- Floor-level beam in the steel frame of a tray forming machine. It carries the rear tool table.
- Runs between two base rails whose facing sides are 1,879.6 mm apart. The rails are 101.6 mm high and 50.8 mm wide.
- Measured from the left rail: two legs of 50.8 mm square tube stand on it at 224.8 and 1,539.8 mm, level with the rails' tops. A cross beam, 50.8 mm wide and 101.6 mm high, meets its front side at 849.8 mm.
- Loads: 600 N down at each leg, 150 N at the cross beam. The table should not sink by more than 1 mm.
- Nothing is screwed to it.
- Dry hall with board dust.
- 25 a year.

The beam has to reach from rail to rail and give the legs a seat at the rails' height. I use the rails' own outside size, 101.6 x 50.8 mm, standing on edge. Its side walls then butt on the rails' flat faces, and the cross beam meets a side of its own height. The top and bottom walls end over the rails' 6.35 mm corner radii, so the weld there has to fill a gap that opens from about 1 to 6 mm.

The worst bending is at the cross beam, about 236 N m with the ends taken as free. On a 3.18 mm wall that is 10 MPa (236,000 / 23,100 mm³, with the rounded corners), and the sag stays under 0.5 mm. No screw needs a thread here, so a thicker wall would only add weight.

It is S235 tube, sawn square to 1,879.6 mm and welded in. Both ends get closed by the welds, so a 3.5 mm hole in the underside, 60 mm from one end, lets the hot air out.

CAD program (CadQuery, mm):

```python
"""Rear beam."""

import cadquery as cq

HALF = 990.6
POST, TUBE, TUBE_R, LIGHT_WALL = 101.6, 50.8, 6.35, 3.18
INSIDE = HALF - TUBE


def box_tube(w, h, length, wall, r=TUBE_R):
    outside = cq.Workplane("XY").box(length, w, h).edges("|X").fillet(r)
    bore = cq.Workplane("XY").box(length, w - 2 * wall, h - 2 * wall).edges("|X").fillet(r - wall)
    return outside.cut(bore)


# lets the air out while welding
vent = (
    cq.Workplane("XY", origin=(INSIDE - 60, 0, -POST / 2))
    .circle(3.5 / 2)
    .extrude(LIGHT_WALL + 1)
)

result = box_tube(TUBE, POST, 2 * INSIDE, LIGHT_WALL).cut(vent)
```
